- One person pushes and steers a 70 kg medical cart by this part, with one or both hands.
- Datum: the midpoint between two fixed posts, x forward, y across.
- Posts: end faces 25.4 wide and 19 high, centred at x = 0, y = ±91.8, each turned 10° outward, with an M6 thread 15 mm deep square to the face.
- Earth: the handle is earthed to the cart's frame through its screws and the posts.
- Cabinet skin behind: x = -24 at y = 0, -33 at ±95, -57 at ±149, -95 at ±181, -140 at ±198.
- Load: 200 N toward the cabinet, anywhere along the grip.
- Fingers need 30 mm behind the grip's middle.
- No open end may face the user or catch clothing.
- Cleaned with disinfectant many times a day.
- Needed: 150 a year.

A single flat bar bent in one plane gives a grip without welds or end caps. I choose 12.7 × 31.75 mm 6063-T6 with 3 mm edge radii, which bends well at the radii used and takes powder coating. The countersinks are masked and stay bare, so that the screws earth the bar.

The middle is a shallow bow of 450 mm radius, with its inner face 34 mm from the skin. A 30 mm straight lies over each post, so the bar seats flat on the 10° faces. Beyond it, a 125 mm radius carries each end back round the cabinet's corner, and the rounded tips point rearward, away from the user. The tips are rounded in side view, and the edges round their ends have the bar's 3 mm radius too: left square, they could snag a sleeve or a glove.

Countersunk M6 screws hold the bar and leave nothing proud of the grip. The worst push is at a tip, about 125 mm outside a post: 200 × 125 = 25,000 N mm. At the countersink, 17.9 mm of the bar's height is left, a section modulus of 481 mm³. That gives 52 MPa, well below the yield of 6063-T6.

CAD program (CadQuery, mm):

```python
"""Handle. z is up, and the brief's datum lies at x = 448.3, y = 0, z = 704."""

import math
import cadquery as cq

HANDLE_X, HANDLE_Z, HANDLE, HANDLE_EDGE, HANDLE_END = 464, 704, (12.7, 31.75), 3, 12
HANDLE_BOW, HANDLE_FLAT, HANDLE_CORNER, HANDLE_TAIL = (450, 10), 30, (125, 68), 40  # radius and angle; lengths
CLEAR = {2.5: 2.9, 3: 3.4, 4: 4.5, 5: 5.5, 6: 6.6, 8: 9}
SUNK_HEAD = {3: 6.72, 4: 8.96, 6: 13.44}  # ISO 10642


def sin(angle):
    return math.sin(math.radians(angle))


def cos(angle):
    return math.cos(math.radians(angle))


def polar(radius, angle, z=0.0):
    return cq.Vector(radius * cos(angle), radius * sin(angle), z)


def mirrored(point):
    return cq.Vector(point.x, -point.y, point.z)


def handle_path():
    """Points and headings along the handle's left half: middle, both ends of the flat, the corner's end, and the tip."""
    at, heading, stations = cq.Vector(HANDLE_X, 0, HANDLE_Z), 90, []
    for move in (HANDLE_BOW, HANDLE_FLAT, HANDLE_CORNER, HANDLE_TAIL):
        stations.append((at, heading))
        if isinstance(move, tuple):
            at, heading = at + polar(move[0], heading + 90) - polar(move[0], heading + 90 + move[1]), heading + move[1]
        else:
            at = at + polar(move, heading)
    return [*stations, (at, heading)]


HANDLE_SEAT = (handle_path()[1][0] + handle_path()[2][0]) * 0.5 - polar(HANDLE[0] / 2, HANDLE_BOW[1])  # where a post meets it

(middle, _), (a, _), (b, _), (c, _), (tip, end) = handle_path()
path = (
    cq.Workplane("XY", origin=(0, 0, HANDLE_Z))
    .moveTo(tip.x, tip.y)
    .lineTo(c.x, c.y)
    .tangentArcPoint((b.x, b.y), relative=False)
    .lineTo(a.x, a.y)
    .threePointArc((middle.x, middle.y), (a.x, -a.y))
    .lineTo(b.x, -b.y)
    .tangentArcPoint((c.x, -c.y), relative=False)
    .lineTo(tip.x, -tip.y)
    .wire()
)
handle = (
    cq.Workplane(cq.Plane(origin=tip, xDir=(0, 0, 1), normal=polar(1, end + 180)))
    .rect(HANDLE[1], HANDLE[0])
    .sweep(path)
)

# rounded tips
handle = handle.edges().filter(lambda e: abs(e.Length() - HANDLE[0]) < 0.01).fillet(HANDLE_END)

# The edges along the bar and round its tips; seams straight across a face are as long as a side of the bar, and stay
handle = (
    handle.edges()
    .filter(lambda e: all(abs(e.Length() - side) > 0.01 for side in HANDLE))
    .fillet(HANDLE_EDGE)
)

out = polar(1, HANDLE_BOW[1])
for flip in (cq.Vector, mirrored):
    face = cq.Plane(origin=flip(HANDLE_SEAT + out * HANDLE[0]), xDir=(0, 0, 1), normal=flip(out))
    handle = handle.copyWorkplane(cq.Workplane(face)).cskHole(CLEAR[6], SUNK_HEAD[6] + 0.4, 90)

result = handle
```
